Please design the front cover of a spraying drone. It keeps sun, rain and spray off the electronics, and stays on while the battery and the tank behind it are lifted straight out.

Origin: centre of the four rotors, at the height of the arms' axes; x points aft.

- Fixing: side rails, 169.5 either side of the centre line at height -37, leaning in 3° towards the top. M3 threads at x -155 and -50.
- Battery: 87 long, 106 wide, centred at x -85, top at 33.
- Tank: begins at x -27, 88 wide; at x -12 it steps out to 132, and from there it widens at 45° on each side.
- Front arms: run from the body to (-510, ±480), at 48° to the centre line. Each wears a soft rubber ring, about 45 in diameter, where it leaves the cover.
- Rear arms: 35 in diameter, run from (-59, ±96) under the cover to (510, ±480), and pass out behind its rear corners. They wear the same ring there.
- Under the cover: a plate with its top at 29, and a receiver, 50 across, at (-100, 108) with its top at 43.

Volume is 300 a year.

At 300 a year a shell this large doesn't repay an injection mould. I vacuum form it in ASA, which stands sunlight, with a wall of 1.7 mm, then rout the openings and drill four 3.4 mm screw holes in a jig.

The skirt leans 3°, which fits the rails; the walls above it lean at least 1.8°, so that the whole shell releases from its tool. A notch 110 mm wide, open to the rear, leaves 2 mm on each side of the battery and widens for the tank. Cutting so deep into the top would leave it limp, so a raised ridge runs round the notch as a stiffener.

Each front arm leaves through an arch 45 mm wide, which closes on its soft ring. The arches are open below, so the canopy drops on from above with the arms in place. The lower corner behind each arm flares at a radius of 16 mm; ahead of the arm the skirt ends 13 mm higher, and the corner there is almost square.

CAD program (build123d, mm):

```python
"""Canopy. z is counted from the ground, 387 below the arms' axes; x and y are as in the brief."""

import functools
import math
from build123d import *

ROTOR_X, ROTOR_Y, ARM_Z = 510, 480, 387
FRONT_ANGLE, REAR_ANGLE = 48, 34  # of the arms to the centre line
SIDES = (-1, 1)
CLEAR = {3: 3.4, 4: 4.5, 5: 5.5}  # clearance holes
CLAMP_H = 26
COLLAR_L = 20
FRONT_COLLAR = 423
ROOF_Z = ARM_Z + CLAMP_H
SHELL_WALL, SHELL_DRAFT = 1.7, 3
SKIRT_Y, SKIRT_Z, NOSE_Z, CANOPY_REAR = 172, 337, 350, 18
SKIRT_SCREW_Z = 350
CANOPY_SCREWS = (-155, -50)
ARM_SLOT, SKIRT_CORNER, REAR_CORNER = 45, 16, (13, 125, 182)  # the last cuts the rear corners back: how far, from and to which width
NOTCH = [(-136, 55), (-27, 55), (-4, 84), (CANOPY_REAR + 6, 150)]  # the trim round battery and tank
CANOPY_RIBS = [
    [(40, 48, 422), (40, 59, 422), (40, 61, 449), (40, 75, 464), (40, 104, 461), (40, 118, 447), (40, 178, 432), (40, 180, 370), (40, 11)],
    [(-10, 48, 422), (-10, 59, 422), (-10, 61, 448), (-10, 75, 464), (-10, 102, 462), (-10, 116, 447), (-10, 170, 432), (-10, 172, 369), (-10, 3)],
    [(-40, 48, 422), (-40, 59, 422), (-40, 61, 447), (-40, 74, 463), (-40, 99, 462), (-40, 113, 447), (-40, 161, 432), (-40, 164, 368), (-40, 0)],
    [(-75, 48, 422), (-75, 59, 422), (-75, 61, 447), (-75, 73, 461), (-75, 95, 461), (-75, 109, 447), (-75, 156, 433), (-75, 159, 367), (-75, 0)],
    [(-100, 48, 422), (-106, 59, 422), (-108, 61, 447), (-116, 71, 457), (-120, 87, 459), (-120, 102, 447), (-122, 156, 432), (-122, 159, 367), (-122, 0)],
    [(-112, 47, 422), (-124, 58, 422), (-126, 60, 446), (-142, 66, 455), (-170, 73, 456), (-170, 88, 445), (-172, 165, 426), (-172, 168, 371), (-172, 0)],
    [(-112, 36, 422), (-124, 42, 422), (-126, 44, 446), (-146, 48, 454), (-205, 62, 450), (-208, 77, 442), (-202, 167, 422), (-203, 169, 371), (-204, 0)],
    [(-112, 27, 422), (-124, 31, 422), (-126, 32, 446), (-146, 35, 454), (-235, 50, 443), (-242, 63, 438), (-248, 121, 422), (-250, 123, 373), (-253, -45)],
    [(-112, 18, 422), (-124, 20, 422), (-126, 21, 446), (-146, 23, 454), (-252, 35, 439), (-263, 47, 434), (-286, 107, 416), (-291, 111, 372), (-301, -52)],
    [(-112, 9, 422), (-124, 10, 422), (-126, 10, 446), (-146, 11, 454), (-259, 17, 438), (-272, 23, 433), (-304, 54, 416), (-309, 56, 371), (-322, -111)],
    [(-112, 0, 422), (-124, 0, 422), (-126, 0, 446), (-146, 0, 454), (-260, 0, 438), (-274, 0, 433), (-309, 0, 416), (-314, 0, 371), (-327, None)]]
CANOPY_BLENDS = [(0.3, 0.1), (0.15, 0.22), (0.32, 0.3), (0.2, 0.3), (0.28, 0.1), (0.17, 0.15), (0.08, 0.4), (0.4, 0.1)]  # how far each crease is eased, as parts of its flanks
LEDGE_Z = 361
TANK_TOP = 472


def tan(degrees):
    return math.tan(math.radians(degrees))


def both(half):
    """A symmetric outline or pattern from its right half."""
    return [(x, -y) for x, y in half] + half[::-1]


def facing(point, way=(0, 0, 1)):
    return Plane(point, z_dir=way).location


def plan(points, radius=0, inset=0):
    with BuildSketch(mode=Mode.PRIVATE) as sketch:
        Polygon(*points, align=None)
        if inset:
            offset(amount=-inset, kind=Kind.INTERSECTION)
        if radius:
            fillet(sketch.vertices(), radius)
    face = sketch.face()
    return face if face.normal_at().Z > 0 else -face


def blended(points, reaches, steps):
    """Points along a polyline whose corners are eased."""
    out = [points[0]]
    for a, b, c, (back, on) in zip(points, points[1:], points[2:], reaches):
        out += [b + (a - b) * back * (1 - t) ** 2 + (c - b) * on * t * t for t in steps]
    return out + [points[-1]]


def skirt_y(z, inset=0):
    """The drafted side that canopy and rails share."""
    return SKIRT_Y - (z - SKIRT_Z) * tan(SHELL_DRAFT) - inset / math.cos(math.radians(SHELL_DRAFT))


def skirt_screw(x, side):
    return facing((x, side * skirt_y(SKIRT_SCREW_Z), SKIRT_SCREW_Z), (0, side, tan(SHELL_DRAFT)))


ARMS = [Location((x * ROTOR_X, y * ROTOR_Y, ARM_Z), (0, 0, y * (REAR_ANGLE if x > 0 else 180 - FRONT_ANGLE))) for x, y in ((-1, -1), (-1, 1), (1, 1), (1, -1))]


def on_arm(k, x, y=0, z=0):
    return (ARMS[k] * Pos(x, y, z)).position


@functools.cache
def canopy_ribs(depth):
    """Curves across the canopy's skin, depth under its outside, from the right rear edge round the nose to the left."""
    ribs = []
    for *upper, (x, out) in CANOPY_RIBS:
        rake = (SKIRT_Z - 10 - LEDGE_Z) * tan(SHELL_DRAFT) * (out is None or out < 0)
        ribs.append([Vector(p) for p in upper] + [Vector(x + dx, 0 if out is None else skirt_y(z) + out, z) for dx, z in ((0, LEDGE_Z), (rake, SKIRT_Z - 10))])
    ribs += [[Vector(p.X, -p.Y, p.Z) for p in rib] for rib in ribs[-2::-1]]
    lines = [blended(line, [(0.5, 0.5)] * len(ribs), (0.25, 0.75)) for line in zip(*ribs)]
    ribs = [blended(rib, CANOPY_BLENDS, (0, 1 / 3, 2 / 3, 1)) for rib in zip(*lines)]
    lines = list(zip(*ribs))

    def along(line, k):
        near = line[max(k - 1, 0):k + 2]
        return sum(((b - a).normalized() for a, b in zip(near, near[1:])), Vector())

    curves = []
    for i, rib in enumerate(ribs):
        poles = [p - along(rib, k).cross(along(lines[k], i)).normalized() * depth for k, p in enumerate(rib)]
        if i in (0, len(ribs) - 1):
            poles = [Vector(rib[0].X, p.Y, p.Z) for p in poles]
        curves.append(Edge.make_bspline(poles, [0] * 3 + list(range(len(poles) - 2)) + [len(poles) - 3] * 3, 3))
    return curves


def notch_outline():
    with BuildSketch(mode=Mode.PRIVATE) as outline:
        add(plan(both(NOTCH + [(CANOPY_REAR + 40, NOTCH[-1][1])])))
        corners = outline.vertices().sort_by(Axis.X)
        fillet(corners[2:], 10)
        fillet(outline.vertices().sort_by(Axis.X)[:2], 18)
    return outline.face()


def rear_corner(side):
    """The line along which a rear corner is cut back."""
    back, inner, outer = REAR_CORNER
    return (CANOPY_REAR, side * inner), (CANOPY_REAR - back, side * outer)


def arm_slot(k):
    """The middle of the arch that a front arm leaves by; z points out along the arm."""
    return ARMS[k] * Pos(-FRONT_COLLAR - COLLAR_L / 2, 0, 0) * Rot(0, 90, 0)


def nose_outline():
    """Ahead of the front arms the skirt is cut higher."""
    return plan(both([(-360, on_arm(1, -380).Y), tuple(on_arm(1, -380))[:2], tuple(on_arm(1, -480))[:2]]))


sections = [Wire([a, Edge.make_line(a @ 1, b @ 1), b, Edge.make_line(b @ 0, a @ 0)]) for a, b in zip(canopy_ribs(0), canopy_ribs(SHELL_WALL))]
with BuildPart() as canopy:
    add(Solid.make_loft(sections))
    with Locations((CANOPY_REAR, 0, SKIRT_Z)):
        Box(400, 400, 200, align=(Align.MAX, Align.CENTER, Align.MIN), mode=Mode.INTERSECT)
    extrude(Pos(0, 0, ROOF_Z) * notch_outline(), 100, mode=Mode.SUBTRACT)
    with BuildSketch([Plane(arm_slot(k)) for k in (0, 1)]):
        with Locations((ARM_SLOT, 0)):
            SlotCenterToCenter(2 * ARM_SLOT, ARM_SLOT)
        with Locations((ARM_Z - SKIRT_Z, 0)):
            Rectangle(2 * SKIRT_CORNER, ARM_SLOT + 2 * SKIRT_CORNER)
        with Locations([(ARM_Z - SKIRT_Z - SKIRT_CORNER, side * (ARM_SLOT / 2 + SKIRT_CORNER)) for side in SIDES]):
            Circle(SKIRT_CORNER, mode=Mode.SUBTRACT)
    extrude(amount=28, both=True, mode=Mode.SUBTRACT)
    extrude(nose_outline(), NOSE_Z, mode=Mode.SUBTRACT)
    for a, b in map(rear_corner, SIDES):
        extrude(plan([a, b, (a[0], b[1])]), TANK_TOP, dir=(0, 0, 1), mode=Mode.SUBTRACT)
    with Locations([skirt_screw(x, side) for x in CANOPY_SCREWS for side in SIDES]):
        Cylinder(CLEAR[3] / 2, 8, mode=Mode.SUBTRACT)

result = canopy.part
```
